Robot links made of tube need an end piece that can be bolted to a corner joint. Three ends in each arm take the same one, so 120 a year.

The tube is 63 mm outside and 59 mm inside. A 3 mm pin goes through its wall 14 mm from its end, to set the angle. Seen from the corner's dowel, the pin is on the same side at some ends and opposite at others. Only 1.5 mm may be added to the tube's length.

The corner's face has a recess of 44 mm, 1.8 mm deep. Four M4 screws stand 7 mm out of it on a 51 mm circle, at 60, 120, 240 and 300°, with a dowel of 3 mm at 180° on the same circle, to be pressed into your piece. Wires and their plugs need 20 mm of clear way. They come through a 23 mm hole in the corner's face, whose middle lies 9 mm off the axis, toward the dowel.

The joint's peak is 82 N·m of bending. Keep it light.

Bonding suits a drawn tube better than threads or a weld, which would soften it. So this is a spigot of 58.7 mm, 18 mm long, with 0.15 mm a side for adhesive. At 82 N·m the glue's highest shear is 82,000 / (π x 29.35²) / 17 = 1.8 MPa, low for a structural epoxy.

A 1.5 mm flange, 63 mm across, stops it flush on the tube. A 1.5 mm pilot centres it in the corner's recess. The four M4 threads are blind. Even on their narrower spacing of 25.5 mm, each screw sees only 82 / 0.0255 / 2 = 1.6 kN.

The wires' way is off centre: 20 mm of it, kept as near the axis as the corner's hole allows, reaches 9 - 1.5 + 10 = 17.5 mm out, so they need a bore of 35 mm. It is 38 mm, to save weight. Behind the threads the last 7 mm thin out to a 3 mm sleeve, which is enough for glue and pin. That sleeve has two reamed pin holes, at 0 and 180°, so one piece serves every end. It is turned from 6061 tube and anodised.

The part in build123d (millimetres):

```python
"""Link plug."""

import math
from dataclasses import dataclass
from build123d import *

DOWN = (Align.CENTER, Align.CENTER, Align.MAX)
Z = Vector(0, 0, 1)
PITCH = {2: 0.4, 2.5: 0.45, 3: 0.5, 4: 0.7, 5: 0.8, 6: 1, 8: 1.25, 12: 1.75}
TAP_DRILL = {2: 1.6, 2.5: 2.05, 3: 2.5, 4: 3.3, 5: 4.2, 6: 5, 8: 6.8, 12: 10.2}
EDGE = 0.3
SLIP = 0.04  # a pilot is this much under its bore
TUBE_BOND = 0.15  # glue gap a side in a tube whose bore stays as it is drawn
PILOT_H = 1.5


@dataclass(frozen=True)
class Coupling:
    """A spigot, a ring of screws and a dowel at 180 degrees"""
    pilot: float
    radius: float
    thread: float
    angles: tuple
    dowel: float
    grip: float  # of the corner under the screw heads
    front_screw: int  # full length of the screws that come through the corner into this piece
    rear_screw: int  # not used here


COUPLING_LINK = Coupling(44, 25.5, 4, (60, 120, 240, 300), 3, 3, 10, 10)
DOWEL_IN = 5
LINK_D, LINK_WALL = 63, 2
PLUG_FLANGE, PLUG_SPIGOT, PLUG_BORE = 1.5, 18, 38
LINK_PIN, LINK_PIN_IN = (3, 6), 14  # diameter and length of the pin that clocks this piece to its tube, and its distance from the tube's end


@dataclass(frozen=True)
class Holes:
    """Like holes, entered at the points and drilled along way; d is the thread's or the reamer's size."""
    points: tuple
    way: Vector
    d: float
    depth: float
    kind: str = "drill"  # drill, flat, tap or ream
    through: bool = True
    sink: float = 0  # diameter of a 90 degree countersink
    pitch: float = 0

    lead = property(lambda h: h.pitch or PITCH[h.d])
    core = property(lambda h: h.d if h.kind in ("drill", "flat") else round(h.d - 0.15, 1) if h.kind == "ream" else h.d - h.pitch if h.pitch else TAP_DRILL[h.d])
    run_out = property(lambda h: 0 if h.through or h.kind in ("drill", "flat") else 0.8 if h.kind == "ream" else round(1.5 * h.lead + 0.2, 1))


def circle(radius, angles, z):
    return tuple(Vector(radius * math.cos(math.radians(a)), radius * math.sin(math.radians(a)), z) for a in angles)


def tapped(points, way, thread, reach):
    """Blind threads for screws that go in by reach."""
    return Holes(points, way, thread, round(reach + 1.5 * PITCH[thread] + 0.2, 1), "tap", False)


def drill(*sets):
    """Cuts the holes in the part that is being built."""
    for h in sets:
        with Locations(*[Plane(p, z_dir=-h.way) for p in h.points]):
            Cylinder(h.d / 2, h.depth, align=DOWN, mode=Mode.SUBTRACT)
            if h.run_out:
                Cylinder(h.core / 2, h.depth + h.run_out, align=DOWN, mode=Mode.SUBTRACT)
            if h.sink:
                Cone(h.d / 2, h.sink / 2, (h.sink - h.d) / 2, align=DOWN, mode=Mode.SUBTRACT)


def section(points, edge=EDGE):
    """The half section of a round piece from (radius, z) points, anticlockwise. Square outer edges are broken; a third number is a chamfer, or a radius if negative."""
    corners = []
    for before, here, after in zip(points[-1:] + points[:-1], points, points[1:] + points[:1]):
        p = Vector(*here[:2])
        a, b = Vector(*before[:2]) - p, Vector(*after[:2]) - p
        square = abs(a.dot(b)) < 1e-6 and b.cross(a).Z > 0 and p.X > 0 and min(a.length, b.length) > 2.2 * edge
        size = here[2] if len(here) > 2 else edge * square
        corners += [(p + a.normalized() * size, 0), (p + b.normalized() * size, 0)] if size > 0 else [(p, -size)]
    with BuildSketch(Plane.XZ) as half:
        Polygon(*[(p.X, p.Y) for p, _ in corners], align=None)
        for p, radius in corners:
            if radius:
                fillet(half.vertices().sort_by_distance(p)[0], radius)
    return half.sketch


def coupling_male(c, reach=None, thickness=None):
    """Threads and dowel seat in a face on z = 0 whose metal lies toward +z."""
    screws, dowel = circle(c.radius, c.angles, 0), circle(c.radius, [180], 0)
    if thickness:
        return [Holes(screws, Z, c.thread, thickness, "tap"), Holes(dowel, Z, c.dowel - 0.02, thickness, "ream")]
    return [tapped(screws, Z, c.thread, reach), Holes(dowel, Z, c.dowel - 0.02, DOWEL_IN + 0.5, "ream", False)]


LINK_SPIGOT = LINK_D / 2 - LINK_WALL - TUBE_BOND


def link_pin_holes(radius, angles, z, wall):
    return [Holes((p,), Vector(-p.X, -p.Y, 0).normalized(), LINK_PIN[0] - 0.02, wall + 0.2, "ream") for p in circle(radius, angles, z)]


def link_plug_outline():
    pilot, end, bore = (COUPLING_LINK.pilot - SLIP) / 2, PLUG_FLANGE + PLUG_SPIGOT, PLUG_BORE / 2
    return [(bore, -PILOT_H), (pilot, -PILOT_H), (pilot, 0), (LINK_D / 2, 0), (LINK_D / 2, PLUG_FLANGE), (LINK_SPIGOT, PLUG_FLANGE), (LINK_SPIGOT, end, 1),
            (LINK_SPIGOT - 3, end), (LINK_SPIGOT - 3, end - 7), (bore, end - 7)]


def link_face_holes():
    return coupling_male(COUPLING_LINK, COUPLING_LINK.front_screw - COUPLING_LINK.grip)


def link_plug_holes():
    return [*link_face_holes(), *link_pin_holes(LINK_SPIGOT, (0, 180), PLUG_FLANGE + LINK_PIN_IN, 3)]


with BuildPart() as plug:
    revolve(section(link_plug_outline()), Axis.Z)
    drill(*link_plug_holes())

result = plug.part
```
